Design the open-topped housing for a rail cart's switchgear, 60 a year, on a drawer that slides under an edge 207 above its floor. From the floor's front centre, M6 bolts clamp an inner 384 × 260 mounting plate through spacers to the tray at x ±110, 40 and 268 back. The front takes three 22 mm controls at x −55, 48 and 143, 88 up. The back takes nine M20 connectors 44 apart, centred, 138 up; a 92 mm fan (screws 82.5 apart) at x −128, 60 up, whose air must leave on the other side; and two lid hinges on M4 screws at x ±118 and ±142, 162 up. A 190 × 80 gasketed plate closes a service opening in the right wall, 142 back and 86 up. The lid, 1.5 thick, rests on a gasket pressed to 2.8. Dusty air.

Dust calls for closed corners, and 60 a year for no tooling, so the box is one laser-cut blank of 1.5 DC01, folded into a pan. Its corners are welded shut before powder coating.

At 400 × 300 it encloses the mounting plate with a small gap. The mounting plate carries the heavy gear, and its bolts pass right through the floor to the tray, so thin sheet is enough. The walls are 195.7 high; gasket and lid bring the top to 200, which leaves 7 under the edge.

All openings are cut in the flat. Twelve slots of 6 × 70 let the air out at the back, on the side away from the fan. Together they open about 4900 mm², nearly the fan's own ring of 5000. They still throttle it, as the air narrows to some 60% of that area behind their sharp edges: the fan's free flow of 87 m³/h would cost about 40 Pa, roughly all that a fan of this size can raise. Count on two thirds of that flow at most, which carries off about 19 W for each degree that the air warms.

The side opening is 158 × 48, which leaves 16 all round under its plate for gasket and screws. The hinge holes are 5.4, for clinch nuts, as the sheet is too thin to tap.

CAD program (build123d, mm):

```python
"""Control box. Its origin is the middle of the floor's underside, 150 behind the front centre; x runs to the right, y to the back and z up. Constants such as CABINET_FRONT and CABINET_Z are places on the cart."""

from build123d import *

SIDES = ENDS = (-1, 1)
CORNERS = [(side, end) for end in ENDS for side in SIDES]
STANDING = (Align.CENTER, Align.CENTER, Align.MIN)
TRACK = 20  # height of the rail heads
CABINET_W, CABINET_D, CABINET_Z, CABINET_FRONT, SHEET_T = 400, 300, TRACK + 150, -1830, 1.5
CABINET_Y = CABINET_FRONT + CABINET_D / 2
LID_Z = TRACK + 350
LID_H = 20
GASKET_T = 4
GASKET_SQUEEZE = 1.2
CABINET_H = LID_Z - SHEET_T - GASKET_T + GASKET_SQUEEZE - CABINET_Z
CORNER_GAP = 0.2
TRAY_BAR_YS, MOUNT_X = (-1790, -1562), 110
SELECTOR_X, STOP_BUTTON_X, DISCONNECT_X, PANEL_Z, PANEL_HOLE = -55, 48, 143, TRACK + 238, 22.3
SIDE_PLATE_L, SIDE_PLATE_H, SIDE_PLATE_Y, SIDE_PLATE_Z, SIDE_PLATE_LAP = 190, 80, -1688, TRACK + 236, 16
HINGE_X = 130
HINGE_Z = LID_Z - LID_H - 4
HINGE_SCREW_PITCH, HINGE_SCREW_DROP, CLINCH_HOLE = 24, 14, 5.4
SOCKET_CODES = {"A": -105, "B": -35, "C": 35, "D": 105, "E": -70, "F": 0, "G": 70}
LEFT_RAIL, RIGHT_RAIL, MOTOR_PLUS, MOTOR_MINUS, PENDANT_CODE, BRAKE_CODE, BEACON_CODE = SOCKET_CODES
BOX_CODES = [PENDANT_CODE, BRAKE_CODE, LEFT_RAIL, LEFT_RAIL, RIGHT_RAIL, RIGHT_RAIL, MOTOR_PLUS, MOTOR_MINUS, BEACON_CODE]
SOCKET_STEP = 44
SOCKET_Z = TRACK + 288
SOCKET_XS = [SOCKET_STEP * (k - len(BOX_CODES) // 2) for k in range(len(BOX_CODES))]
SOCKET_D = 20
FAN_X = -128
FAN_Z = TRACK + 210
FAN_PITCH = 82.5
FAN_BORE = 88
VENT_XS, VENT_Z, VENT_W, VENT_H = [40 + 12 * k for k in range(12)], TRACK + 210, 6, 70


def near(things, *points):
    return [things.sort_by_distance(point)[0] for point in points]


def bent_strip(path, t, radius):
    """The section of a strip whose outside follows the path, turning left at each bend."""
    points = [Vector(p) for p in path]
    lefts = [Vector(0, 0, 1).cross(b - a).normalized() for a, b in zip(points, points[1:])]
    inside = [p + (a + b) * (t / (1 + a.dot(b))) for p, a, b in zip(points, [lefts[0], *lefts], [*lefts, lefts[-1]])]
    with BuildSketch() as section:
        Polygon(*points, *reversed(inside), align=None)
        fillet(near(section.vertices(), *inside[1:-1]), radius)
        fillet(near(section.vertices(), *points[1:-1]), radius + t)
    return section.sketch


def pan(width, depth, height):
    """A folded pan, open upward, with relieved corners; its front and back overlap the edges of its sides. The corners are welded shut before coating."""
    t, bend = SHEET_T, 2 * SHEET_T
    with BuildPart() as sheet:
        extrude(Plane.XZ * bent_strip([(-width / 2, height), (-width / 2, 0), (width / 2, 0), (width / 2, height)], t, t), amount=depth / 2 - bend, both=True)
        extrude(Plane.YZ * bent_strip([(-depth / 2, height), (-depth / 2, 0), (depth / 2, 0), (depth / 2, height)], t, t), amount=width / 2 - bend, both=True)
        with Locations((0, 0, bend + t)):
            with GridLocations(0, depth - t, 1, 2):
                Box(width, t, height - bend - t, align=STANDING)
            with GridLocations(width - t, 0, 2, 1):
                Box(t, depth - 2 * (t + CORNER_GAP), height - bend - t, align=STANDING)
    return sheet.part


MOUNTS = [(side * MOUNT_X, y) for y in TRAY_BAR_YS for side in SIDES]
SIDE_SCREWS = [(side * (SIDE_PLATE_L - SIDE_PLATE_LAP) / 2, end * (SIDE_PLATE_H - SIDE_PLATE_LAP) / 2) for side, end in CORNERS]
FAN_SCREWS = [(side * FAN_PITCH / 2, end * FAN_PITCH / 2) for side, end in CORNERS]
HINGE_SCREWS = [(side * HINGE_X + end * HINGE_SCREW_PITCH / 2, HINGE_Z - HINGE_SCREW_DROP) for side, end in CORNERS]

with BuildPart() as box:
    add(pan(CABINET_W, CABINET_D, CABINET_H))
    with Locations(*[(x, y - CABINET_Y) for x, y in MOUNTS]):
        Hole(6.6 / 2, SHEET_T)
    with BuildSketch(Plane.XZ.offset(CABINET_D / 2)), Locations(*[(x, PANEL_Z - CABINET_Z) for x in (SELECTOR_X, STOP_BUTTON_X, DISCONNECT_X)]):
        Circle(PANEL_HOLE / 2)
    extrude(amount=-SHEET_T, mode=Mode.SUBTRACT)
    with BuildSketch(Plane.XZ.offset(-CABINET_D / 2)):
        with Locations(*[(x, SOCKET_Z - CABINET_Z) for x in SOCKET_XS]):
            Circle(SOCKET_D / 2 + 0.2)
        with Locations((FAN_X, FAN_Z - CABINET_Z)):
            Circle(FAN_BORE / 2)
            with Locations(*FAN_SCREWS):
                Circle(4.5 / 2)
        with Locations(*[(x, VENT_Z - CABINET_Z) for x in VENT_XS]):
            SlotOverall(VENT_H, VENT_W, rotation=90)
        with Locations(*[(x, z - CABINET_Z) for x, z in HINGE_SCREWS]):
            Circle(CLINCH_HOLE / 2)
    extrude(amount=SHEET_T, mode=Mode.SUBTRACT)
    with BuildSketch(Plane.YZ.offset(CABINET_W / 2)), Locations((SIDE_PLATE_Y - CABINET_Y, SIDE_PLATE_Z - CABINET_Z)):
        RectangleRounded(SIDE_PLATE_L - 2 * SIDE_PLATE_LAP, SIDE_PLATE_H - 2 * SIDE_PLATE_LAP, 6)
        with Locations(*SIDE_SCREWS):
            Circle(4.5 / 2)
    extrude(amount=-SHEET_T, mode=Mode.SUBTRACT)

result = box.part
```
